Two plates, one on each side, hold the front axle of a palm-sized tracked robot under its deck. 6,000 are needed a year, for indoor use.

Datum: the deck's top face, midway between its sides and 46 mm ahead of its rear edge; x to the rear, z up, y outward.

- The deck's edge bears on the plate at y = 27.5 mm. Two deck tabs pass through it, from z = -3 to 0: x = -24 to -17 and x = -11.5 to 8.
- The long tab's rear end is a spring finger. Its hook reaches x = 8.7 and catches from y = 30.7.
- A 3 mm axle crosses at x = -45.5, z = -11.6. It pulls 6 N to the rear.
- The idler's hub starts at y = 30.7.
- The deck widens behind x = 13.7, and motor wires cross the plate's plane from about x = 14.
- The floor is at least 13.8 mm below the axle.

The plate has to fill the space between the deck's edge and the idler's hub, 3.2 mm, without rubbing. Polycarbonate sheet of 3 mm leaves the hub 0.2 mm. Routing needs no special tool, where a laser would char polycarbonate this thick, and a flat outline serves both sides of the robot.

The cut slots cannot grip, so they are loose: 7.2 and 19.7 mm long and 3.2 mm high, 0.2 mm over the tabs each way. The finger holds the plate at the rear, and the idler's hub keeps its nose in. The long slot ends at x = 8.1, which leaves its hook 0.6 mm of plate to catch.

A router can't cut square corners: a 2 mm cutter would leave the slots' corners 1 mm round, and the square tabs would jam. Both ends of each slot therefore have a relief 2 mm wide, flush with the slot's end, that runs 1 mm past its upper and lower edges. At least 2.7 mm of plate stays above and below, and the hook keeps its catch.

The same cutter leaves the deck's inner corners 1 mm round, beside the tabs and at the shoulder. They would hold the plate over 0.5 mm off the deck's edge, and the hook could not catch. The deck's designer is asked for a relief in each: 2 mm wide, flush with the tab or shoulder, and 1 mm into the deck's edge. The hook's inner corner needs one too: the hook stands out only 0.7 mm, so a 1 mm round would leave it no flat to catch with. This relief is 2 mm wide, flush with the hook's catching face, and 1 mm into the finger's side. It leaves 1.2 mm of the finger's 2.2 mm, close to the tip, where the finger hardly bends.

The axle hole is 3.2 mm. Its pull presses on 3 x 3 mm, about 0.7 MPa, so strength is no issue. A nose of 10 mm radius surrounds the hole and stays at least 3.8 mm off the floor. The upper edge is an arc that keeps almost 4 mm of material over the slots, and 3 mm over their reliefs. The tail ends at x = 13.3, ahead of the deck's shoulder and the wires.

The part in CadQuery (millimetres):

```python
"""Side plate, drawn flat from the brief's datum: x to the rear, y up, and the sheet's thickness along z."""

import math
import cadquery as cq

TILT = 5  # the deck falls toward the idlers
SHEET = 3
TABS = (-24, -17), (-11.5, 8)  # from, to
SLOT_PLAY = 0.2
RELIEF_W = 2  # the router's cutter, which runs past the slots' corners by its radius
AXLE_HOLE = 3.2
NOSE_R = 10
ARCH_TOP, ARCH_END = (-12, 6.6), (10.5, 3.5)
TAIL_X, TAIL_TOP, TAIL_BOTTOM = 13.3, 0.5, -3.5
BELLY_END, BELLY_MID = (10.5, -6.5), (-15, -10.8)  # behind the track
NOSE_TOP_ANGLE, NOSE_BOTTOM_ANGLE = 110, 295  # where the arches leave the nose
OUTPUT_X = 39.5
BOX_HALF = 11.5
AXIS_Z = -SHEET - BOX_HALF
TRACK_STRETCH = 0.7  # the wheels' bands stand so far into the free track: 4.4 mm on the loop, which leaves over 1 N in each run once all play is taken up
BAR_TO = 3
SPROCKET_R = 16
IDLER_X = -45.5
IDLER_R = 11.5
SIN, COS = math.sin(math.radians(TILT)), math.cos(math.radians(TILT))
LOOP_REAR_R, LOOP_FRONT_R = SPROCKET_R - TRACK_STRETCH, IDLER_R - TRACK_STRETCH  # inside the free track
SPROCKET_HEIGHT, IDLER_HEIGHT = LOOP_REAR_R + BAR_TO, LOOP_FRONT_R + BAR_TO
IDLER_Z = AXIS_Z + ((OUTPUT_X - IDLER_X) * SIN - SPROCKET_HEIGHT + IDLER_HEIGHT) / COS


def polar(radius, degrees, centre=(0, 0)):
    return centre[0] + radius * math.cos(math.radians(degrees)), centre[1] + radius * math.sin(math.radians(degrees))


axle = IDLER_X, IDLER_Z
nose_top, nose_bottom = polar(NOSE_R, NOSE_TOP_ANGLE, axle), polar(NOSE_R, NOSE_BOTTOM_ANGLE, axle)
plate = (
    cq.Workplane("XY")
    .moveTo(*nose_top)
    .threePointArc(polar(NOSE_R, 180, axle), nose_bottom)
    .threePointArc(BELLY_MID, BELLY_END)
    .radiusArc((TAIL_X, TAIL_BOTTOM), -3.2)
    .lineTo(TAIL_X, TAIL_TOP)
    .radiusArc(ARCH_END, -3.2)
    .threePointArc(ARCH_TOP, nose_top)
    .close()
    .moveTo(*axle)
    .circle(AXLE_HOLE / 2)
    .extrude(SHEET)
)

slot_y = (SLOT_PLAY - SHEET) / 2
inset = (RELIEF_W - SLOT_PLAY) / 2  # sets each relief flush with the slot's end
for start, end in TABS:
    slot = (
        cq.Workplane("XY")
        .moveTo((start + end) / 2, slot_y)
        .rect(end - start + SLOT_PLAY, SHEET + SLOT_PLAY)
        .extrude(SHEET)
    )
    reliefs = (
        cq.Workplane("XY")
        .pushPoints([(start + inset, slot_y), (end - inset, slot_y)])
        .slot2D(SHEET + SLOT_PLAY + RELIEF_W, RELIEF_W, 90)
        .extrude(SHEET)
    )
    plate = plate.cut(slot).cut(reliefs)

result = plate
```
